At the rear end of a servo motor's rotor, a ring supplies metal that can be drilled away to balance it, and closes the row of magnets. It sits on a steel shaft seat of 20.045 mm, ground to u6 (20.041 to 20.054), that runs 4.5 mm past the magnet hub's end face. The hub is 29.9 mm across; brittle magnets, flush with its face, surround it out to 36 mm, and must not take the force when the ring is pushed home. A glass band round the magnets runs on 3 mm past their end face, over the ring. The rotor turns at 5000 rpm and may reach 120 °C. One goes into each of 10,000 motors a year.

Steel beside the magnets would short part of their flux from pole to pole, so the ring is aluminium, 6061-T6, turned from tube and reamed.

- The bore is 20 mm, reamed to the usual H7 (20.000 to 20.021), a press fit of 0.020 to 0.054. The hoop stress is no more than 0.054/20 × 69 GPa = 186 MPa, below yield. Pressing flattens some 0.005 mm of roughness and warming by 100 K frees about 0.024, so a pair with less than 0.029 loses its grip at 120 °C. There the adhesive on the hub's face and under the band must hold the ring, so it has to be rated for that heat. The load is small: with 1 g drilled away at 15 mm radius, the ring pulls sideways with 4 N at 5000 rpm, or 0.014 MPa on the 287 mm² glued to the hub.
- A boss 29 mm across and 0.3 high bears on the hub alone and keeps the ring off the magnets.
- The outside is 36 mm, level with the magnets, so that the band runs on without a step.
- At 4 mm thick it carries the band's end on 2.7 mm, beyond the 0.3 gap at the magnets, and stays on the seat.
- Both ends of the bore are chamfered by 0.5 mm, to start straight on the shaft.

CAD program (FreeCAD, mm):

```python
"""Balancing ring."""

import FreeCAD as App
import Part
from FreeCAD import Vector

LEAD_IN = 0.5
ROTOR_SEAT_D = 20
ROTOR_D = 36
RING_T = 4
RING_BOSS_D, RING_BOSS_H = 29, 0.3  # the boss bears on the magnet hub and keeps the ring clear of the magnets


def section(corners):
    """Half a section (r, z), to revolve about z."""
    points = [Vector(r, 0, z) for r, z in corners]
    return Part.Face(Part.makePolygon(points + points[:1]))


seat = ROTOR_SEAT_D

bore, r, boss = seat / 2, ROTOR_D / 2, RING_BOSS_D / 2
ring = section([(bore, LEAD_IN), (bore + LEAD_IN, 0), (boss - RING_BOSS_H, 0), (boss, RING_BOSS_H), (r, RING_BOSS_H), (r, RING_T - 0.3), (r - 0.3, RING_T),
                (bore + LEAD_IN, RING_T), (bore, RING_T - LEAD_IN)]).revolve(Vector(0, 0, 0), Vector(0, 0, 1), 360)

result = ring
Part.show(result)
```
